- First gear of a robot's forearm drive, on the end of a servo motor's shaft.
- Drives a spur gear of 102 teeth, module 2, 20°, at 126 mm centres. Measured from the shoulder on the motor's shaft, that gear's teeth lie from 58 to 80 mm.
- Shaft: 22 mm, ending 70 mm from the shoulder, with a 6 mm wide key that stands 2.5 mm proud, and an M6 tapped end.
- It is held by an M6 screw, whose head is 6 mm high, and a washer 30 mm across and 3 mm thick. Nothing should stand out beyond the teeth.
- It goes in with the motor, through a 62 mm hole.
- 12 N m rated and 30 N m peak, both ways, at about 2,800 rpm, in grease.
- One per robot, 600 robots a year.

At 126 mm centres with a 102-tooth wheel, the pinion must have 24 teeth. It is 52 mm over the tips and passes the 62 mm hole.

The peak tooth force is 30 / 0.024 = 1,250 N. Over 22 mm of face that bends the teeth with under 100 MPa, which is low. Wear decides the material: a small pinion meets each tooth over four times as often as its wheel does. So it is 16MnCr5, hobbed, case hardened and ground.

The teeth start 58 mm out, so a 36 mm hub bridges the gap to the shoulder. It is smaller than the 43 mm root circle, which lets the hob run out, and it leaves 4.2 mm of metal over the keyway.

The washer and screw sit in a recess 31 mm across and 9.5 mm deep. That hides the 9 mm stack and still leaves 6 mm under the tooth roots. The bore ends at 70.5 mm, just past the shaft's end, so the screw pulls the pinion firmly onto the shoulder.

The part in CadQuery (millimetres):

```python
"""J4 pinion."""

import math
import cadquery as cq

LEAD = 0.5  # lead-in chamfer
BACKLASH = 0.12
KEY = (6, 6, 3.5)  # DIN 6885: width, height, depth of seat
SHAFT = 22
END_SCREW = 6
SPIGOT_HIGH = 4
CASE_X = (130, 236)
MODULE, COUNT = 2, 24
SHOULDER = CASE_X[0] + SPIGOT_HIGH
START, END = 192 - SHOULDER, 214 - SHOULDER  # the teeth, from the shaft's shoulder on


def polar(r, angle):
    return r * math.cos(math.radians(angle)), r * math.sin(math.radians(angle))


def tooth_gap(m, count, angle):
    """The gap between two involute teeth of 20 degrees."""
    pressure, pitch = math.radians(20), m * count / 2
    base, root, crest = pitch * math.cos(pressure), pitch - 1.25 * m, pitch + m
    low = max(base, pitch - 0.9 * m)

    def involute(a):
        return math.tan(a) - a

    def half(r):
        return math.degrees((math.pi * m / 2 - BACKLASH) / 2 / pitch + involute(pressure) - involute(math.acos(min(1, base / r))))

    foot = min(half(low) + math.degrees(0.3 * m / root), 180 / count - math.degrees(0.12 * m / root))
    middle = (low + crest) / 2
    flank = [
        (crest + 1, half(crest)),
        (crest, half(crest)),
        (middle, half(middle)),
        (low, half(low)),
        (root + 0.11 * m, half(low) + 0.33 * (foot - half(low))),
        (root, foot),
    ]
    a = [polar(r, angle - (180 / count - h)) for r, h in flank]
    b = [polar(r, angle + (180 / count - h)) for r, h in reversed(flank)]
    return (
        cq.Workplane("XY", origin=(0, 0, START - 0.5))
        .moveTo(*a[0])
        .lineTo(*a[1])
        .threePointArc(a[2], a[3])
        .threePointArc(a[4], a[5])
        .lineTo(*b[0])
        .threePointArc(b[1], b[2])
        .threePointArc(b[3], b[4])
        .lineTo(*b[5])
        .close()
        .extrude(END - START + 1)
    )


# hub, teeth, and a recess for its washer and screw
hub_r = (SHAFT + 14) / 2
tip_r = MODULE * (COUNT + 2) / 2
bore_r = SHAFT / 2
recess_r = (SHAFT + 9) / 2
recess_z = END - END_SCREW - 3.5

body = (
    cq.Workplane("XZ")
    .polyline([
        (hub_r - LEAD, 0),
        (hub_r, LEAD),
        (hub_r, START),
        (tip_r - LEAD, START),
        (tip_r, START + LEAD),
        (tip_r, END - LEAD),
        (tip_r - LEAD, END),
        (recess_r + LEAD, END),
        (recess_r, END - LEAD),
        (recess_r, recess_z),
        (bore_r + LEAD, recess_z),
        (bore_r, recess_z - LEAD),
        (bore_r, LEAD),
        (bore_r + LEAD, 0),
    ])
    .close()
    .revolve(360, (0, 0), (0, 1))
)

# keyway
width, high, seat = KEY
keyway_top = bore_r - seat + high + 0.3
body = body.cut(
    cq.Workplane("XY", origin=(0, 0, -1))
    .rect(keyway_top, width)
    .extrude(END + 2)
    .translate((keyway_top / 2, 0, 0))
)

# The first tooth stands on +x.
gap = tooth_gap(MODULE, COUNT, 180 / COUNT).val()
gaps = [gap.rotate(cq.Vector(0, 0, 0), cq.Vector(0, 0, 1), 360 * k / COUNT) for k in range(COUNT)]
result = body.cut(cq.Workplane(obj=cq.Compound.makeCompound(gaps)))
```
